- On deck, the stiff end of a steel-armoured tow cable lies along the top of a sonar vehicle's nose. This part keeps it from rolling off and from wearing the nose.
- Cable end: up to 25 mm across.
- Nose: a plastic shell 4 mm thick, with a flat top about 270 mm wide and 500 mm long. It can be drilled, and screw heads may lie inside.
- It stays on during tows at 12 knots.
- Sea water, sun, knocks from the cable.
- Three a year.

Armour wire would chew a soft plastic and scratch painted metal, so this is solid black acetal: tough, slippery and in no need of a coat. The black, from carbon, keeps out the sun, which turns white acetal chalky and brittle. Three pieces a year are milled from slab.

The base is a T, 22 mm thick. Its bar, 164 mm wide, spreads the load across the thin shell, and its stem, 66 mm wide, runs back to 200 mm under the cable.

Two lugs, each 20 mm wide, stand 26 mm apart, so a 25 mm cable end drops in between them. One rises 8 mm above the base and the other 13 mm, enough to stop a roll while the cable still lifts straight out. They are staggered lengthwise and overlap by 30 mm.

Three M6 threads, 14 mm deep, are tapped from below: two in the bar, 120 mm apart, and one near the stem's end. The screws come up through the shell, so no head stands where the cable lies.

CAD program (FreeCAD, mm):

```python
"""Cable rest. The tow cable's termination lies between its lugs on deck."""

import FreeCAD as App
import Part
from FreeCAD import Vector

Z = Vector(0, 0, 1)
PITCH = {3: 0.5, 4: 0.7, 5: 0.8, 6: 1.0, 8: 1.25, 10: 1.5, 12: 1.75, 12.7: 1.27, 16: 2.0, 20: 2.5, 22: 2.5}
TAP_DRILL = {3: 2.5, 4: 3.3, 5: 4.2, 6: 5.0, 8: 6.8, 10: 8.5, 12: 10.2, 12.7: 11.5, 16: 14.0, 20: 17.5}
REST_W = 164
REST_BAR = 36
REST_T = 22
REST_STEM = 66
REST_L = 200
REST_LUGS = ((-23, 50, 130, 30), (23, 100, 200, 35))  # x, from, to, high
REST_LUG_W, REST_SCREWS = 20, ((-60, 18), (60, 18), (0, 170))


def plate(corners, thickness):
    """A polygonal plate whose corners (u, v, radius) are rounded."""
    points = [Vector(u, v, 0) for u, v, radius in corners]
    solid = Part.Face(Part.makePolygon(points + points[:1])).extrude(Z * thickness)
    for u, v, radius in corners:
        if radius:
            middle = Vector(u, v, thickness / 2)
            edges = [e for e in solid.Edges if (e.CenterOfMass - middle).Length < 1e-4]
            solid = solid.makeFillet(radius, edges)
    return solid


def both_sides(half):
    return [*half, *[(-p[0], *p[1:]) for p in reversed(half)]]


def drill(shape, at, along, diameter, depth):
    return shape.cut(Part.makeCylinder(diameter / 2, depth, at, along))


def tap(shape, at, along, size, depth):
    """A blind thread, drilled three pitches deeper."""
    shape = drill(shape, at, along, size, depth)
    return drill(shape, at, along, TAP_DRILL[size], depth + 3 * PITCH[size])


rest = plate(both_sides([(REST_W / 2, 0, 2), (REST_W / 2, REST_BAR, 2), (REST_STEM / 2, REST_BAR, 9), (REST_STEM / 2, REST_L, 0)]), REST_T)
lugs = [
    Part.makeBox(REST_LUG_W, end - start, high, Vector(x - REST_LUG_W / 2, start, 0))
    for x, start, end, high in REST_LUGS
]
rest = rest.multiFuse(lugs).removeSplitter()
for x, y in REST_SCREWS:
    rest = tap(rest, Vector(x, y, 0), Z, 6, 14)

result = rest
Part.show(result)
```
